- Frame between motor housing and turbine in an upright vacuum pump. It holds the upper bearing and leads pumped gas to the exhaust.
- Heights are from its underside, angles anticlockwise from the exhaust.
- Motor housing: sealed spigot Ø79.9 × 8 mm; six M4 screws on Ø129 at −17, 28, 73, 163, 208 and 253°.
- Bearing: Ø26 × 8, top at 48.5 mm, pushed up with 58 N, floating on two greased rubber rings of 1.5 mm cord. The spindle enters from below. A Ø14.8 hub turns above.
- Rotor: Ø115, underside at 47.9 mm, can sink 0.25 mm; blades outside Ø94, hollow inside Ø74.
- Casing: bore Ø123, flange at 43.4 mm, six M4 screws on Ø140 from 15°. The first stator, Ø119.9, lies at 49.7 mm.
- Exhaust stub: M28 × 1, axis at 25.5 mm; its sealed Ø25.2 nose seats 57 mm from the pump's axis.
- Wires leave at −90° through a sealed connector, axis at 25.5 mm: plate 28.6 mm square, four M3 screws on a 23 mm square. An M4 screw inside earths the body.
- A needle greases from −30°, through a hole that a sealed M8 plug closes; a Ø3 thermistor senses the bearing.
- Accessories: two M6 screws at −52.5 and −127.5°, 25.5 mm up.
- Vacuum inside. 1,000 yearly.

Vacuum reaches every inner face, so the body is turned from wrought 6061-T6 billet, free of casting pores, then milled from above, below and the sides.

- The Ø26.2 seat lets the bearing float on its rubber rings, and a shoulder at 48.5 mm takes the 58 N. A Ø28 passage lets the spindle in.
- A 2 mm lid leaves 0.3 mm round the hub and keeps the grease in.
- The deck lies 0.6 mm under the rotor, so 0.35 mm remains when the rotor sinks.
- A ring channel from Ø84 to Ø116.2 collects gas under the blades. A 12 mm wide well leads it down to the exhaust bore.
- The wire room surrounds a guard tube with a 2 mm wall, which keeps wires off the shaft. A 4 mm hole vents this room to the exhaust; without it, gas would be drawn through the bearing.
- The needle's drilling climbs at 30° and ends just above the bearing. The thermistor's hole lies 20 mm from the axis, beside it.

CAD program (build123d, mm):

```python
"""Body, its underside at z = 0.

SHAFT_Z, PILE_Z, BEARING_Z, HUB_Z and ROTOR_Z count from the foot of the motor housing (the cone), 62 mm lower.
"""

from math import cos, radians, sin, tan
from build123d import *

EDGE = 0.5                                  # chamfers
EASY = 0.05
GLAND_W = 2.7
GLAND_DEPTH = 1.5
THIN_CORD, THIN_W, THIN_DEPTH = 1.5, 2, 1.15  # O-rings at plugs, connector and exhaust, squeezed 23 %
SEAL_LEAD, SEAL_LEAD_L = 0.75, 1.8          # the cone that leads a spigot's O-ring into its bore
PITCH = {3: 0.5, 4: 0.7, 5: 0.8, 6: 1, 8: 1.25}
FINE_PITCH = 1
THREAD_DEPTH = {3: 8.5, 4: 11.5, 6: 10, 8: 16}
FOOT_R, TAPER, CONE_H = 36, 30, 62
CONE_SCREW_R = 64.5
CONE_SCREW_ANGLES = [side + 45 * i for side in (28, 208) for i in (-1, 0, 1)]
CONE_SPIGOT_R, CONE_SPIGOT_H = 40, 8
BODY_R, BODY_H, PORT_Z = 74, 43, 25.5
SPIGOT_H, SPIGOT_SEAL_Z, BOSS_R = 5.5, 3.2, 28
ROOM_R, ROOM_H, PASSAGE_R = 32, 35, 14      # wire room and the spindle's way in
GUARD_R = 16                                # a tube round the shaft keeps the wires off it
CHANNEL_R, CHANNEL_Z, DECK_GAP = 42, 40, 0.6  # gas channel, and the gap under the rotor
WELL_R, WELL_Z, WELL_W, WELL_ANGLE = 49.5, 20, 12, 20  # from the channel to the exhaust
FLAT_Y, WIRE_BORE, FLAT_SEAL = 71.5, 17, 20  # the connector's flat
FIXING_ANGLES, FIXING_M, FIXING_SINK = (-52.5, -127.5), 6, 7.5   # for accessories
VENT_D = 4                                  # empties the motor room, so that no gas is drawn through the upper bearing
SENSOR_AT = (0, -20)
SENSOR_HOLE = 3.1
SENSOR_DEPTH = 14
EARTH_R = 23.5
EARTH_ANGLE = -150
EARTH_M = 4
GREASE_ANGLE = -30
UPPER_RISE = 30
RECESS_D = 20
UPPER_PORT_Z = 16
UPPER_RECESS = 8
NEEDLE_D = 3
UPPER_NEEDLE = 66
GREASE_ROOM_H, LID_H, LID_GAP = 7.5, 2, 0.3  # over the upper bearing; the narrow gap round the hub keeps the grease in
PLUG_M = 8
PLUG_SEAL = 9
BOLT_R = 70
BOLT_ANGLES = range(15, 360, 60)
STUB_R = 14
EXHAUST_X = 85
STUB_L = 28
STUB_NOSE_R = 12.65
STUB_NOSE_L = 4.5
THROAT_R = 10
SOCKET_THREAD, SOCKET_MOUTH_R, LEAD_IN = (7.5, 15), 14.3, 30
ROWS = {"Lower": (1.1, 17, 47, 84), "Middle": (1.5, 22, 38, 72), "Upper": (2.2, 35, 24, 60)}
ROW_GAP = 0.7
SHROUD_R = 58.1
RIM_R = 60
PILE_R = 61.5
NEST_H = 1.2
BEARING_R = 13
BEARING_W = 8
INNER_RING_R = 7.4
ABUTMENT_R = 11
SEAT_R, DAMPER_DEPTH = 13.1, 1.35           # the outer rings float on O-rings, squeezed 10 % and wiped with PFPE grease
DAMPER_Z = ([4], [2, 6])                    # one ring below and two above put the critical speeds near 80 and 300 Hz
SHAFT_Z = 24.5
SPAN = 78
PLATE_W = 28.6
PLATE_T = 3
PLATE_HOLES = 23
PILE_Z = CONE_H + BODY_H + SPIGOT_H + NEST_H
BEARING_Z = (SHAFT_Z - BEARING_W, SHAFT_Z + SPAN)
HUB_Z = BEARING_Z[1] + BEARING_W
BOSS_H = HUB_Z + GREASE_ROOM_H + LID_H - CONE_H
ROTOR_Z = PILE_Z - ROW_GAP - ROWS["Lower"][0]
DECK_Z = ROTOR_Z - DECK_GAP - CONE_H
ON_BASE = (Align.CENTER, Align.CENTER, Align.MIN)
HANGING = (Align.CENTER, Align.CENTER, Align.MAX)


def flank(z):
    """The cone's radius at a height."""
    return FOOT_R + z * tan(radians(TAPER))


def polar(r, angle, z=0):
    return r * cos(radians(angle)), r * sin(radians(angle)), z


def radial(r, angle, z, rise=0):
    """A place whose z points away from the axis and whose y points up; a hole there climbs by rise."""
    return Pos(polar(r, angle, z)) * Rot(Z=angle + 90) * Rot(X=90 + rise)


UPPER_PORT = radial(BODY_R, GREASE_ANGLE, UPPER_PORT_Z, UPPER_RISE) * Pos(Z=-UPPER_RECESS)
SOCKET = radial(EXHAUST_X - STUB_L, 0, PORT_Z)
FLAT = radial(FLAT_Y, -90, PORT_Z)
PLATE_SCREWS = [(i * PLATE_HOLES / 2, j * PLATE_HOLES / 2) for i in (-1, 1) for j in (-1, 1)]


def turned(profile):
    with BuildPart() as solid:
        with BuildSketch(Plane.XZ):
            with BuildLine():
                Polyline(profile, close=True)
            make_face()
        revolve(axis=Axis.Z)
    return solid.part


def ring(r0, r1, z0, z1):
    return turned([(r0, z0), (r1, z0), (r1, z1), (r0, z1)])


def gland(r, z):
    """Radii and heights of an O-ring's groove in a spigot."""
    return r - GLAND_DEPTH, r, z - GLAND_W / 2, z + GLAND_W / 2


def damper_grooves(bearing, origin=0):
    heights = [BEARING_Z[bearing] - origin + z for z in DAMPER_Z[bearing]]
    return [(SEAT_R, BEARING_R + DAMPER_DEPTH, z - THIN_W / 2, z + THIN_W / 2) for z in heights]


def pilot_depth(m):
    return THREAD_DEPTH[m] + 3 * PITCH[m]


def tapped_hole(m):
    CounterBoreHole((m - PITCH[m]) / 2, m / 2, THREAD_DEPTH[m], pilot_depth(m))


def grease_port(needle):
    """Recess for a socket spanner, O-ring seat, thread, and the syringe's way to the bearing."""
    Cylinder(RECESS_D / 2, RECESS_D, align=ON_BASE, mode=Mode.SUBTRACT)
    Cylinder(PLUG_SEAL / 2 + THIN_CORD, THIN_DEPTH, align=HANGING, mode=Mode.SUBTRACT)
    tapped_hole(PLUG_M)
    Cylinder(NEEDLE_D / 2, needle, align=HANGING, mode=Mode.SUBTRACT)


BODY_SKIRT = [(flank(CONE_H), 0), (BODY_R, (BODY_R - flank(CONE_H)) / tan(radians(TAPER)))]
BODY_TOP = [(BOSS_R - EDGE, BOSS_H), (BOSS_R, BOSS_H - EDGE), (BOSS_R, PILE_Z - CONE_H), (RIM_R - EASY, PILE_Z - CONE_H),
            (RIM_R - EASY, BODY_H + SPIGOT_H), (PILE_R - EDGE / 2, BODY_H + SPIGOT_H), (PILE_R - EASY, BODY_H + SPIGOT_H - EDGE / 2),
            (PILE_R - EASY, BODY_H), (BODY_R - EDGE / 2, BODY_H), (BODY_R, BODY_H - EDGE / 2)]
ABUTMENT_Z, RECESS_H, LID_R = HUB_Z - CONE_H, CONE_SPIGOT_H + EDGE, INNER_RING_R + LID_GAP
BODY_INSIDE = [(CONE_SPIGOT_R + SEAL_LEAD, 0), (CONE_SPIGOT_R, SEAL_LEAD_L), (CONE_SPIGOT_R, RECESS_H), (PASSAGE_R, RECESS_H),
               (PASSAGE_R, ABUTMENT_Z - BEARING_W - 3), (SEAT_R, ABUTMENT_Z - BEARING_W), (SEAT_R, ABUTMENT_Z), (ABUTMENT_R, ABUTMENT_Z),
               (ABUTMENT_R, BOSS_H - LID_H), (LID_R, BOSS_H - LID_H), (LID_R, BOSS_H)]
BODY_GLAND = gland(PILE_R, BODY_H + SPIGOT_SEAL_Z)
SOCKET_CORE_R = STUB_R - FINE_PITCH / 2
SOCKET_CORE_Z = STUB_NOSE_L + (SOCKET_CORE_R - STUB_NOSE_R) / tan(radians(LEAD_IN))
SOCKET_INSIDE = [(STUB_NOSE_R, 0), (STUB_NOSE_R, STUB_NOSE_L), (SOCKET_CORE_R, SOCKET_CORE_Z), (SOCKET_CORE_R, SOCKET_THREAD[0]),
                 *[(STUB_R, z) for z in SOCKET_THREAD], (SOCKET_MOUTH_R, SOCKET_THREAD[1]), (SOCKET_MOUTH_R, STUB_L)]
EXHAUST_DEPTH = SOCKET.position.X - CHANNEL_R
VENT_DEPTH, WIRE_DEPTH = SOCKET.position.X - ROOM_R + 1, FLAT_Y - ROOM_R + 2

with BuildPart() as body:
    add(turned([*BODY_SKIRT, *BODY_TOP[::-1], *BODY_INSIDE[::-1]]))
    add(ring(GUARD_R, ROOM_R, 0, ROOM_H), mode=Mode.SUBTRACT)
    for groove in BODY_GLAND, *damper_grooves(1, CONE_H):
        add(ring(*groove), mode=Mode.SUBTRACT)
    # The gas's way out: room for the last rotor row, channel, well, exhaust bore
    add(ring(BOSS_R, SHROUD_R, DECK_Z, BOSS_H), mode=Mode.SUBTRACT)
    add(ring(CHANNEL_R, SHROUD_R, CHANNEL_Z, BOSS_H), mode=Mode.SUBTRACT)
    with BuildSketch(Plane.XY.offset(WELL_Z)):
        with BuildLine(mode=Mode.PRIVATE):
            middle = CenterArc((0, 0), WELL_R, -WELL_ANGLE / 2, WELL_ANGLE)
        SlotArc(middle, WELL_W)
    extrude(amount=BODY_H - WELL_Z, mode=Mode.SUBTRACT)
    add(SOCKET * turned([(0, 0), *SOCKET_INSIDE, (0, STUB_L)]), mode=Mode.SUBTRACT)
    with Locations(SOCKET):
        Hole(THROAT_R, EXHAUST_DEPTH)
        Hole(VENT_D / 2, VENT_DEPTH)
    # Connector seat
    with Locations(FLAT):
        Box(2 * PLATE_W, 2 * BODY_H, PLATE_T, align=ON_BASE, mode=Mode.SUBTRACT)
        Hole(WIRE_BORE / 2, WIRE_DEPTH)
        with Locations(PLATE_SCREWS):
            tapped_hole(3)
    add(FLAT * ring(FLAT_SEAL / 2, FLAT_SEAL / 2 + THIN_W, -THIN_DEPTH, 0), mode=Mode.SUBTRACT)
    with Locations(UPPER_PORT):
        grease_port(UPPER_NEEDLE)
    # Holes for accessories, casing, cone, earth screw and thermistor
    with Locations([radial(BODY_R, angle, PORT_Z) for angle in FIXING_ANGLES]):
        CounterSinkHole(FIXING_M / 2, FIXING_SINK / 2, THREAD_DEPTH[FIXING_M], 90)
        tapped_hole(FIXING_M)
    with Locations([polar(BOLT_R, angle, BODY_H) for angle in BOLT_ANGLES]):
        tapped_hole(4)
    with Locations([Location(polar(CONE_SCREW_R, angle), (180, 0, 0)) for angle in CONE_SCREW_ANGLES]):
        tapped_hole(4)
    with Locations(polar(EARTH_R, EARTH_ANGLE, ROOM_H)):
        Cylinder((EARTH_M - PITCH[EARTH_M]) / 2, BOSS_H - ROOM_H, align=ON_BASE, mode=Mode.SUBTRACT)
        Cylinder(EARTH_M / 2, THREAD_DEPTH[EARTH_M], align=ON_BASE, mode=Mode.SUBTRACT)
    with Locations((*SENSOR_AT, ROOM_H)):
        Cylinder(SENSOR_HOLE / 2, SENSOR_DEPTH, align=ON_BASE, mode=Mode.SUBTRACT)

result = body.part
```
